On a stacker's mast, a 5 mm cable comes down to a fixed bracket and has to be held there, yet able to follow as the lift chains stretch. Design the sliding piece that grips it. Datum is the bracket's top face, on the axis of a 17 mm hole through its 20 mm thickness. The piece slides 60 mm: from a stop on the bracket, upward. It is set 10 mm above the stop. The cable is held on top by a bought gland, thread M16 x 1.5 and 8 mm long, 19 mm across flats, and must run on down through the piece. Underneath, a spring pulls it down with 20 to 75 N. In the set position the spring is 90 mm long, and rests on a seat 3 mm thick, bored 16.5 mm, with an M16 lock nut 20 mm high below. Neighbours leave a radius of 22 mm above the bracket. 200 a year.

The hole, the seat and the nut all ask for a 16 mm shank, and the cable has to pass through its middle. That makes a hollow stud, turned from S235 tube and zinc plated.

The head is 22 mm in diameter and 18 mm high. It is as wide as the gland's corners, holds the gland's thread, and stops on the bracket because it can't enter the 17 mm hole. A head that is round all over gives a spanner no hold while the lock nut and the gland are tightened. So it has two flats 19 mm across on its lowest 9 mm, below the gland's thread, where they leave at least 2.25 mm of wall. The 11 mm bore lets the 5 mm cable run freely. Its lower mouth is rounded to 1 mm, because the cable that hangs out of it would chafe on a sharp edge.

The shank's length adds up from the stack: 10 mm of set gap, 20 of bracket, 90 of spring, 3 of seat and 24 for the nut, or 147 mm. The end is threaded M16. Even at the thread's root, about 49 mm² of steel carries 75 N, under 2 MPa, so plain mild steel is enough.

CAD program (build123d, mm):

```python
"""Cable tensioner. A hollow stud that holds the cable in its gland, and that a spring draws down; from under its head."""

from build123d import *

BRACKET_T = 20
TENSIONER_HEAD = (22, 18)
TENSIONER_FLATS = (19, 9)  # for a spanner: the size across them, and their height
TENSIONER_BORE = 11
TENSIONER_PLAY = (-10, 50)
TENSION_FITTED = 90
SEAT_FLANGE = (28, 3)
TENSIONER_LENGTH = -TENSIONER_PLAY[0] + BRACKET_T + TENSION_FITTED + SEAT_FLANGE[1] + 24
Z = Vector(0, 0, 1)
UP = (Align.CENTER, Align.CENTER, Align.MIN)
CUT = Mode.SUBTRACT


def boss(d, at, way, length, mode=Mode.ADD):
    with Locations(Plane(at, z_dir=way)):
        Cylinder(d / 2, length, align=UP, mode=mode)


def holes(d, places, way, depth):
    with Locations(*[Plane(at, z_dir=way) for at in places]):
        Cylinder(d / 2, depth, align=UP, mode=CUT)


def rims(builder, *diameters):
    """The round edges of these diameters."""
    return builder.edges().filter_by(GeomType.CIRCLE).filter_by(lambda e: any(abs(2 * e.radius - d) < 0.005 for d in diameters))


def at_height(edges, *heights):
    return [e for e in edges if any(abs(e.center().Z - z) < 0.005 for z in heights)]


d, height = TENSIONER_HEAD
with BuildPart() as tensioner:
    Cylinder(d / 2, height, align=UP)
    boss(16, (0, 0, 0), -Z, TENSIONER_LENGTH)  # M16 at its end
    chamfer(at_height(rims(tensioner, d, 16), height, -TENSIONER_LENGTH), 1)
    Hole(TENSIONER_BORE / 2)
    fillet(at_height(rims(tensioner, TENSIONER_BORE), -TENSIONER_LENGTH), 1)  # the cable hangs out over this edge
    holes(16, [(0, 0, height)], -Z, 9)  # M16 x 1.5 for the gland
    holes(14.5, [(0, 0, height)], -Z, 13)
    with Locations(*[(0, side * (TENSIONER_FLATS[0] + d) / 2, 0) for side in (-1, 1)]):
        Box(d, d, TENSIONER_FLATS[1], align=UP, mode=CUT)

result = tensioner.part
```
